The front of a toy robot's right foot needs a separate coloured panel where the shin runs into the toe. It hides the joint between the shell's two halves and must stay on when a child picks at it.

y is rearward and z up from the floor; widths count from the shell's joint plane, which leans 2.4°.

- Shin front: y −30.5 at z 21, −29 at z 38, −27.3 at z 55, about 20 mm to each side before it turns back at y −19.
- Top of the foot: a straight slope from y −55, z 19.6 to y −14, z 39.5.
- Inside the foot, a pillar 8.3 mm across lies crosswise at y −45, z 12.6. It has square shoulders 2.5 mm below its axis. A notch above it, 2.5 mm by 13.3 mm, leads in from the top.

Stay below z 85, where the knee armour ends, and ahead of y −3, where an ankle cover begins. Quantity: 60,000 a year.

A pillar under a notch asks for a snap from above. I give the panel one forked tongue, about 2 mm thick, that reaches down through the notch. Its eye is 8.5 mm and its mouth 7.6 mm, so the fork spreads over the 8.3 mm pillar and closes under it. Barbs then lie below the square shoulders, and a pull meets a flat face, not a round one that would spread the fork again.

ABS suits a snap that is made once and a panel that shows. It is injection moulded and drawn upward; the eye lies across that direction, so a single side slide forms it.

The panel is a hollow wedge, up to z 59. Its side walls are near 1.8 mm; the sloping front is about 1.4 mm thick low down and 1.6 mm near the top. The tongue runs up into that front 2.2 to 2.5 mm thick, where a rib should have about 60% of the wall, so on a plain face a sink mark would show down the middle. A groove in the face, over the tongue, hides it. It is about 0.5 mm deep, and widens from 2.5 mm at the lower edge to 3 mm at its upper end, to stay wider than the tongue, which thickens upward. Its rear follows the shin with a gap of 0.4 mm, and its lower edge lies along the foot's slope, about 0.2 mm clear. The two surfaces keep it from rocking or turning on its one tongue.

The model, in CadQuery:

```python
"""Right instep. x = 0 is the robot's middle; the joint plane meets the floor at x = -45.8 and leans toward the middle as it rises."""

import math
import cadquery as cq

RIB_DRAFT = 0.6
SEAT = 0.1
TONGUE_T, TONGUE_RIM, TONGUE_SLOT, EYE_D, EYE_PINCH, LEDGE = 2, 1.5, 5.3, 8.5, 0.9, 0.3  # a trim piece on a seam snaps over a pillar with a forked tongue
SEAM_X, SPLAY = 45.8, 2.4
SHANK = (  # z, front, the side panel's front edge and its half width there, half width, rear
    (100, -30, -21.6, 21, 21.3, 22), (85, -28.2, -20.4, 21, 21.8, 23), (70, -26.8, -19, 20.8, 22.3, 25), (55, -27.3, -19, 20.3, 23.4, 29.3), (38, -29, -19.5, 20.2, 26.8, 37), (21, -30.5, -20, 21, 28.6, 42))
INSTEP = {20: [(0, -57.6), (8.1, -57), (14.8, -53.6), (21, -30), (27, -6)], 43: [(0, -38.8), (10.3, -38.1), (18.8, -28), (23.2, -17), (25.6, -6)],
          62: [(0, -28.9), (11, -28.2), (18.4, -23.2), (21.6, -19), (23.4, -6)]}  # by z: half width, y
INSTEP_SIDE = [(-54.3, 15), (-54, 22), (-49.5, 30), (-49, 60), (-27.5, 59), (-19.5, 51.5), (-12.8, 40.5), (-12.3, 15)]
SHIN_PILLARS = [(-45, 12.6, 15), (-12, 94, 13), (17, 55, 13)]


def lean(length):
    return abs(length) * math.tan(math.radians(RIB_DRAFT))


def both(half):
    """A symmetric outline from its right half."""
    return [*half, *((-u, v) for u, v in reversed(half) if u)]


def rect(u0, u1, v0, v1):
    return [(u0, v0), (u1, v0), (u1, v1), (u0, v1)]


def grown(outline, by):
    """An outline of corners (u, v), moved outward."""
    points = [cq.Vector(*p) for p in outline]
    hand = math.copysign(1, sum(a.cross(b).z for a, b in zip(points, points[1:] + points[:1])))
    moved = []
    for k, p in enumerate(points):
        a, b = (p - points[k - 1]).normalized(), (points[(k + 1) % len(points)] - p).normalized()
        corner = p + (a + b).cross(cq.Vector(0, 0, hand)) * (by / (1 + a.dot(b)))
        moved.append((corner.x, corner.y))
    return moved


def prism(outline, start, end):
    """A drafted extrusion along z: true to the outline at start, wider at end."""
    return (
        cq.Workplane("XY", origin=(0, 0, start))
        .polyline(outline).close()
        .workplane(offset=end - start)
        .polyline(grown(outline, lean(end - start))).close()
        .loft(ruled=True)
    )


def tongue(x, y, z, d=EYE_D):
    """The forked tongue of a trim piece that is drawn upward, and the core pin for its eye. x, y, z: a point on the pin's axis."""
    rim, mouth = d / 2 + TONGUE_RIM, (d - EYE_PINCH) / 2
    thick, barb = TONGUE_T / 2 - 0.1, LEDGE * d + 0.6
    plate = prism(rect(x - thick, x + thick, y - rim, y + rim), z - barb - 1.6, z + 40)
    gap = (
        cq.Workplane("XY", origin=(x, y, z - barb - 2))
        .rect(2 * (TONGUE_T + 1.2), 2 * (mouth + 1.2))
        .workplane(offset=2)
        .rect(2 * TONGUE_T, 2 * mouth)
        .workplane(offset=barb)
        .rect(2 * (TONGUE_T - 0.03), 2 * (mouth - 0.03))
        .loft(ruled=True)
    )

    bottom, top = -LEDGE * d - 0.1, TONGUE_SLOT

    def opening(by):
        return cq.Sketch().rect(d + 2 * by, top - bottom + 2 * by).vertices(">Y").fillet(0.4 * d + by)

    eye = (
        cq.Workplane("YZ", origin=(x - 1.5, y, z + (bottom + top) / 2))
        .placeSketch(opening(0), opening(lean(80)).moved(cq.Location(cq.Vector(0, 0, 81.5))))
        .loft(ruled=True)
    )
    return plate.cut(gap), eye


def seam(z):
    return SEAM_X - z * math.tan(math.radians(SPLAY))


def upright(sections):
    """A smooth loft through level outlines (width from the seam, y), given by their z."""
    wires = [
        cq.Wire.makePolygon([cq.Vector(seam(z) + w, y, z) for w, y in outline], close=True)
        for z, outline in sections.items()
    ]
    return cq.Workplane(obj=cq.Solid.makeLoft(wires))


def shank(out):
    """Hollow in front and flaring toward the ankle."""
    return upright({
        z: grown(both([(0, front), (10.5, front + 0.7), (at_edge, edge + 1.8), (half, 0), (half - 0.3, rear - 5), (half - 7.5, rear - 0.8), (0, rear)]), out)
        for z, front, edge, at_edge, half, rear in SHANK
    })


def body(out):
    side = cq.Workplane("YZ").polyline(grown(INSTEP_SIDE, out)).close().extrude(90)
    return upright({z: grown(both(half), out) for z, half in INSTEP.items()}).intersect(side)


def make_left_instep():
    y, z, _ = SHIN_PILLARS[0]
    plate, eye = tongue(seam(15), y, z)

    # a groove that hides the sink over the tongue
    groove = prism(rect(seam(15) - 1.25, seam(15) + 1.25, -60, -38), 20.2, 60).cut(body(-0.6))
    below = cq.Workplane("XY").rect(200, 200).extrude(24)
    outside = body(0).cut(groove).union(plate.intersect(below))

    hollow = both([(0, -26), (10, -26), (20.7, -17.6), (22.4, -8), (0, -8)])
    # the top of the foot
    foot = (
        cq.Workplane("YZ", origin=(-10, 0, 0))
        .polyline([(-75, -20), (-75, 10.3), (10, 51.3), (10, -20)]).close()
        .extrude(110)
    )
    core = (
        shank(SEAT + 0.3)
        .union(prism([(seam(55) + w, v) for w, v in hollow], 62, 10))
        .union(foot)
        .union(body(-1.8))
        .cut(plate)
    )
    return outside.cut(core).cut(eye)


result = make_left_instep().mirror("YZ")
```
